A drone's tilting frame is locked by a sliding pin on each side: 40 pins a year.

Measure along the pin's axis from the near face of the lock plate, positive into the beam.
- Plate: −3 to 0 mm, hole 6.1 mm.
- Guide flange: 1.2 to 15 mm, reamed 6 mm.
- Open saddles, 9.8 mm bore: 15.8 to 18.7 mm and 41.3 to 44.2 mm.
- Drive: a 3 mm crank pin from below, square to the axis. Its centre is at 27.3 mm when locked and 32.7 mm when free, and it wanders 0.5 mm sideways. Its tip is 3.5 mm below the axis; the crank's face is 7.5 mm below.
- Above: a flat spar, 8 mm from the axis.
- Ends: free room behind the plate to −10 mm, and in the beam to the cradle's wall at 52.6 mm.

Locked, the pin must fill the plate's full thickness; free, it must clear the plate. It takes 910 N across at the plate, and the crank can push with 325 N. Dust and dew get in.

Everything here is round about one axis, so the pin is turned, in stainless 303 because of the dew.

The nose is 5.96 mm across, to slide in the reamed flange. The 910 N, 2.7 mm from the flange, bends it with 118 MPa. Its tip reaches 1 mm past the plate when locked, so the tapered lead lies outside and the full diameter fills the hole. The 5.5 mm stroke brings the tip back to 1.5 mm clear of the plate.

Behind the nose a 9 mm shank starts at 15 mm and stops against the flange. It runs loosely in the saddles, so that only the flange guides the pin.

The crank works in a turned groove, 3.1 mm wide, between rims of 13 mm. A groove all round needs no keying and lets the crank pin wander sideways. Its 5.5 mm core clears the crank pin's tip by 0.75 mm. When dust jams the pin, the core sees about 113 MPa from 325 N, 5 mm off centre. Annealed 303 yields at 190 to 240 MPa, so a 4.5 mm core, at about 200 MPa, could bend. The rims clear the spar by 1.5 mm.

The model, in CadQuery:

```python
"""Lock pin. Its tip is at z = 0, which is -4 mm in the brief when locked, and z runs into the beam.

LOCK_TIP is measured from the beam's middle, at 30 mm in the brief.
"""

import math
import cadquery as cq

SPAR = 30
LOCK_D = 6
CRANK_R = 8
CRANK_SWING = 40
LOCK_STROKE = 2 * CRANK_R * math.sin(math.radians(CRANK_SWING / 2))
LOCK_TIP, PIN_L, LOCK_SHOULDER, SPOOL_D, GROOVE_W, SPOOL_RIM = -34, 48, 9, 13, 3.1, 2.5

PIN_R, PIN_SHOULDER = LOCK_D / 2 - 0.02, -SPAR / 2 - LOCK_TIP
PIN_GROOVE = -LOCK_STROKE / 2 - LOCK_TIP - GROOVE_W / 2
SPOOL_END = PIN_GROOVE + GROOVE_W + SPOOL_RIM
PIN_PROFILE = [(PIN_R - 0.8, 0), (PIN_R, 1), (PIN_R, PIN_SHOULDER), (LOCK_SHOULDER / 2, PIN_SHOULDER), (LOCK_SHOULDER / 2, PIN_GROOVE - SPOOL_RIM - 2),
               (SPOOL_D / 2, PIN_GROOVE - SPOOL_RIM), (SPOOL_D / 2, SPOOL_END)]
GROOVE_D = 5.5

groove = cq.Workplane("XY", origin=(0, 0, PIN_GROOVE)).circle(SPOOL_D).circle(GROOVE_D / 2).extrude(GROOVE_W)

pin = (
    cq.Workplane("XZ")
    .polyline([(0, 0), *PIN_PROFILE, (LOCK_SHOULDER / 2, SPOOL_END), (LOCK_SHOULDER / 2, PIN_L), (0, PIN_L)])
    .close()
    .revolve(360, (0, 0), (0, 1))
    .cut(groove)
)

result = pin
```
